A puppet controller's junction box needs its lower half, which carries the connectors and stands on the base plate. Datum: the middle of the lower front edge; X across, Y back, Z up.

- Four M3 spacers pass through to the plate at X ±21.7, Y 6.5 and 59.5. They carry a circuit board 68.4 mm wide.
- On each side, at Y 21, Z 17: a circular connector with a 21.3 mm opening, four M3 screws on a 21.4 mm square, and a 28.6 mm square flange inside.
- On each side, at Y 49, Z 13.5: a grommet for a 14 mm hole.
- At the back, an aluminium angle 69.9 mm wide has M3 threads in each end at Y 79.5, Z 9 and 29. It passes on a 50 N upward tug from a lead.

The lid closes front, top and back, 85 mm deep and 45 mm high. Painted finish, indoors, one a year.

The lid covers front, top and back, so floor and two sides remain: a U with two bends. In 1 mm 5052-H32 it is cut by laser and folded. That alloy takes the 1 mm inside radius, and a single box needs no tooling.

Outside width is 72 mm. The 70 mm inside leaves the angle 0.05 mm at each end, so its screws pull the sides flat against it, and the board has 0.8 mm at each edge. The sides rise the full 45 mm.

All openings are cut in the flat. The connector's flange stops 0.7 mm above the inside of the bend, so it lies flat on the wall.

The holes for the spacers and the connectors' screws are 3.4 mm. The four for the angle are 3.8 mm, to allow for error in the folds. The tug reaches the sides through these four screws and goes down to the floor and its spacers. The paint follows after tumbling.

CAD program (FreeCAD, mm):

```python
"""Box chassis."""

import FreeCAD as App
import Part
from FreeCAD import Vector

SIDES = (-1, 1)
BOX_W = 72
BOX_H = 45
SHEET = 1
BEND_R = 1
BOX_D = 85
COVER_SCREW_HOLE = 3.8
ANGLE_BACK = 82.5
ANGLE_LEG_T = 6
COVER_SCREWS = [(ANGLE_BACK - ANGLE_LEG_T / 2, z) for z in (9, 29)]
CIRCULAR_AT = (21, 17)
CIRCULAR_HOLE = 21.3
CIRCULAR_SQUARE = 21.4
CIRCULAR_SCREWS = [(a * CIRCULAR_SQUARE / 2, b * CIRCULAR_SQUARE / 2) for a in SIDES for b in SIDES]
GROMMET_AT = (49, 13.5)
GROMMET_HOLE = 14
SPACERS = [(side * 21.7, y) for side in SIDES for y in (6.5, 59.5)]
CLEARANCE = {2: 2.4, 2.5: 2.9, 3: 3.4, 4: 4.5, 5: 5.5}
CHASSIS_SIDE_HOLES = [
    (CIRCULAR_AT, CIRCULAR_HOLE), (GROMMET_AT, GROMMET_HOLE),
    *(((CIRCULAR_AT[0] + a, CIRCULAR_AT[1] + b), CLEARANCE[3]) for a, b in CIRCULAR_SCREWS),
    *((at, COVER_SCREW_HOLE) for at in COVER_SCREWS),
]


def bent_box(width, bottom, radius):
    """A box along the chassis with its two long bottom edges rounded."""
    box = Part.makeBox(width, BOX_D, BOX_H, Vector(-width / 2, 0, bottom))
    edges = [e for e in box.Edges
             if abs(e.CenterOfMass.z - bottom) < 1e-6 and abs(e.CenterOfMass.y - BOX_D / 2) < 1e-6]
    return box.makeFillet(radius, edges)


chassis = bent_box(BOX_W, 0, BEND_R + SHEET).cut(bent_box(BOX_W - 2 * SHEET, SHEET, BEND_R))

# upper corners of the two sides
corners = [e for e in chassis.Edges
           if abs(e.CenterOfMass.z - BOX_H) < 1e-6 and abs(e.Length - SHEET) < 1e-6]
chassis = chassis.makeFillet(BEND_R + SHEET, corners)

holes = [Part.makeCylinder(d / 2, 2 * BOX_W, Vector(-BOX_W, y, z), Vector(1, 0, 0))
         for (y, z), d in CHASSIS_SIDE_HOLES]
holes += [Part.makeCylinder(CLEARANCE[3] / 2, 3 * SHEET, Vector(x, y, -SHEET))
          for x, y in SPACERS]
chassis = chassis.cut(holes)

result = chassis
Part.show(result)
```
